The thumb of a prosthetic hand is turned by a hardened worm, and this is its wheel. A knock on the thumb must slip the wheel on its shaft at 1.3 N m, before a tooth breaks. The drive itself gives 0.81 N m.

The worm is single-start, right-handed, module 0.7, 8 mm on its pitch line and 9.4 mm outside. Its axis is square to the wheel's and 10.3 mm away. The ratio is 18:1. Measure along the shaft from the worm's axis. The shaft has a ground cone of 10 degrees a side, 8.3 mm in diameter at −2.2 and ending at +1.3, followed by an M6 thread. Disc springs, 12.5 mm outside and 6.2 mm inside, press toward the cone with 570 N; their inner edge sits at +2.8. A nut on the thread sets their force. The case is a 15 mm bore packed with grease.

The thumb swings through 80 degrees. 200 a year.

Against a hardened worm I choose phosphor bronze, which wears in before the worm does. Eighteen teeth of module 0.7 give a 12.6 mm pitch circle and 14 mm outside, which clears the case.

At slip the tooth force is 1,300 / 6.3 = 206 N. On one tooth 4.4 mm wide that is about 206 / (4.4 x 0.7 x 0.31) = 216 MPa at the root. Hard-drawn bar yields near 350 MPa and bears that; cast phosphor bronze yields near 150 and would not, so the wheel is cut from hard-drawn bar. Straight teeth would touch the worm at a point, so I gash the wheel and then feed in a hob of the worm's size. Over the middle 3.8 mm the flanks then wrap the worm. The ends of the gashes stay straight and lead the grease in.

The bore matches the shaft's cone. A friction of 0.10 gives 0.10 x 570 x 3.84 / sin 10° = 1.3 N m, and 10 degrees is steep enough not to jam at that friction. The cone runs 0.5 mm past the shaft's, so the wheel can draw on as it beds in. That slackens the springs, and friction in grease may as well be 0.07 or 0.14, which would slip at 0.9 or 1.8 N m. So the clutch is greased, slipped twenty turns and only then set with its nut to a measured 1.3 N m. The four springs may be pressed to 660 N, where they stand 3.1 mm high together; that gives 1.3 N m down to a friction of 0.09. At 0.07 it takes 840 N, so a clutch that would press them flatter gets them as two nested pairs, which bear 1,320 N but slacken sooner with wear. A hub 8.5 mm across seats the springs' inner edge.

The part in CadQuery (millimetres):

```python
"""Worm wheel. A throated wheel, its middle on z = 0, round the clutch's cone."""

import math
import cadquery as cq

MODULE, WHEEL_TEETH, WORM_PITCH_D, BACKLASH = 0.7, 18, 8, 0.08
WORM_LEAD = math.pi * MODULE
LEAD_ANGLE = math.degrees(math.atan(MODULE / WORM_PITCH_D))
WORM_TIP_D = WORM_PITCH_D + 2 * MODULE
WHEEL_D = MODULE * (WHEEL_TEETH + 2)
WHEEL_W, THROAT_W, WHEEL_HUB_D, WHEEL_HUB_L = 4.4, 3.8, 8.5, 0.6
CONE_D = 8.3
CONE_L = 3.5
CONE_ANGLE = 10
CONE_DRAW = 0.5
CLUTCH_THREAD_D = 6


def polar(radius, angle):
    return radius * math.cos(math.radians(angle)), radius * math.sin(math.radians(angle))


def on_cone(along):
    """Diameter of the clutch's cone so far from the wheel's rear face."""
    return CONE_D - 2 * along * math.tan(math.radians(CONE_ANGLE))


def throat_rise(z):
    """How far the teeth stand out toward the worm, z from the wheel's middle."""
    return WORM_TIP_D / 2 - math.sqrt((WORM_TIP_D / 2) ** 2 - min(abs(z), THROAT_W / 2) ** 2)


def tooth_gap(z):
    """The involute gap's section at z, turned by the lead angle. Its floor is gashed straight, and its flanks are hollow to the worm."""
    pitch_r, pressure, rise = MODULE * WHEEL_TEETH / 2, math.radians(20), throat_rise(z)
    base_r, root_r = pitch_r * math.cos(pressure), pitch_r - 1.25 * MODULE
    middle = z * math.tan(math.radians(LEAD_ANGLE)) / pitch_r + math.pi / WHEEL_TEETH

    def flank(r, side):
        roll = math.acos(min(base_r / r, 1))
        half = (WORM_LEAD / 2 + BACKLASH - 2 * rise * math.tan(pressure)) / (2 * pitch_r) - math.tan(pressure) + pressure + math.tan(roll) - roll
        return polar(r, math.degrees(middle + side * half))

    radii = (base_r, pitch_r + MODULE / 2, WHEEL_D / 2 + 0.16)
    return (
        cq.Workplane("XY", origin=(0, 0, z))
        .moveTo(*flank(root_r, -1))
        .lineTo(*flank(root_r, 1))
        .lineTo(*flank(radii[0], 1))
        .threePointArc(flank(radii[1], 1), flank(radii[2], 1))
        .lineTo(*flank(radii[2], -1))
        .threePointArc(flank(radii[1], -1), flank(radii[0], -1))
        .close()
        .val()
    )


WHEEL_BORE = [(CONE_D, -WHEEL_W / 2), *((d, CONE_L + CONE_DRAW - WHEEL_W / 2) for d in (on_cone(CONE_L + CONE_DRAW), CLUTCH_THREAD_D + 0.1))]

half, front = WHEEL_W / 2, WHEEL_W / 2 + WHEEL_HUB_L
gap = cq.Solid.makeLoft([tooth_gap(THROAT_W * k / 4) for k in range(-2, 3)])
gap = gap.fuse(*[cq.Solid.makeLoft([tooth_gap(side * z) for z in (THROAT_W / 2, half + 0.1)]) for side in (-1, 1)])  # the gash's ends lead the grease in
gaps = cq.Workplane("XY").polarArray(0, 0, 360, WHEEL_TEETH).eachpoint(lambda loc: gap.moved(loc))

profile = [*WHEEL_BORE, (WHEEL_BORE[-1][0], front), (WHEEL_HUB_D, front), (WHEEL_HUB_D, half), (WHEEL_D, half), (WHEEL_D, -half)]
wheel = (
    cq.Workplane("XZ")
    .polyline([(d / 2, z) for d, z in profile])
    .close()
    .revolve(360, (0, 0), (0, 1))
    .cut(gaps)
)

result = wheel
```
